One wheel of a toy runs loose on its axle. It has to be driven when the axle turns forward, and left free when the axle reverses. Your part does that, and it also keeps the wheel from sliding off.

The axle ends in a knurled stub, 2 mm in diameter and 4.5 long, beyond a 3 mm shoulder. The wheel's hub, 6 mm across, ends 0.2 mm inboard of that shoulder. Inside the wheel's rim is a ring of 30 ratchet teeth, 22.8 mm across the roots and 21.6 across the tips. Seen from the stub's end, the axle turns clockwise to go forward, and the teeth's steep faces look counter-clockwise. The ring reaches 2.5 mm outboard of the shoulder, and the ribs on the wheel's web end 0.7 mm inboard of it.

On the floor the tyre slips at 22 mN m, but a child may hold the wheel, and then the stalled drive puts 63 mN m on it. In reverse the teeth click past for as long as a child holds the button. Dry, indoors, 100,000 a year.

Spring and catch can be one piece if the material bends often without cracking. Nylon does, and injection moulding makes hub and arms together.

Two opposite arms share the load, so the hub is not pushed sideways. With the wheel held, each pushes 63/(2 x 11.4) = 2.76 N round the rim. They are 0.8 mm thick, 2.2 wide and 12 long, and lean at 45 degrees, so each carries 2.76/cos 45 = 3.9 N along its length. In damp nylon, at 1,000 MPa, it would buckle at about 13 N. Forward, they are pushed on end and lock. In reverse, the teeth bend them inward.

Free, the tips reach a radius of 11.6, which is 0.2 beyond the tooth roots, so they always press lightly. Over a tooth they give 0.8 mm radially, a strain of about 1% in the arm. A sharp inside corner where each arm leaves its spoke would at least double the strain there at every click, and the arm might crack. So both corners have a radius of 0.4 mm, half the arm's thickness. It takes up 0.7 mm of the arm's length, and the strain along the arm stays at about 1%.

The hub's bore is 1.94 mm, a press fit on the stub up to the shoulder. At 5.6 mm across, the hub covers the end of the wheel's hub with 0.2 mm of play and holds the wheel on.

The part in CadQuery (millimetres):

```python
"""Pawl. A hub with two springy arms. It is pressed on up to the axle's shoulder, and keeps the loose wheel on. z runs outboard from that shoulder."""

import math
import cadquery as cq

DRAFT = 1.0
PRESS = 0.06
STUB_D = 2
RATCHET_R = 11.4
PAWL_HUB = 4.5
PAWL_W = 2.2
PAWL_T = 0.8
PAWL_COVE = PAWL_T / 2  # radius of the inside corner between arm and spoke
PAWL_L = 12
PAWL_LEAN = 45
PAWL_PRELOAD = 0.2


def bore(d, depth):
    """A bore up along z from z = 0, with a lead-in at its start."""
    lead_in = cq.Workplane("XY").circle(d / 2 + 0.2).extrude(0.3, taper=35)
    return cq.Workplane("XY").circle(d / 2).extrude(depth).union(lead_in)


lean = math.radians(PAWL_LEAN)
tip, along = cq.Vector(RATCHET_R + PAWL_PRELOAD, 0.05), cq.Vector(-math.sin(lean), math.cos(lean))
inward = cq.Vector(-along.y, along.x) * PAWL_T
root = tip + along * (PAWL_L + 1.6)
corner = root - along * 1.6 + inward  # where the spoke meets the inside of the arm

arm = (
    cq.Workplane("XY")
    .polyline([
        tip,
        root,
        root + along * 0.5 + inward,
        cq.Vector(-1.2, 2),
        cq.Vector(1.2, 2),
        corner,
        tip + inward + along * PAWL_T,
    ])
    .close()
    .extrude(PAWL_W)
    .edges(cq.selectors.NearestToPointSelector((corner.x, corner.y, PAWL_W / 2)))
    .fillet(PAWL_COVE)  # the arms bend here at every click
)

result = (
    cq.Workplane("XY")
    .circle(5.6 / 2)
    .extrude(PAWL_HUB, taper=DRAFT)
    .union(arm)
    .union(arm.rotate((0, 0, 0), (0, 0, 1), 180))
    .cut(bore(STUB_D - PRESS, PAWL_HUB))
)
```
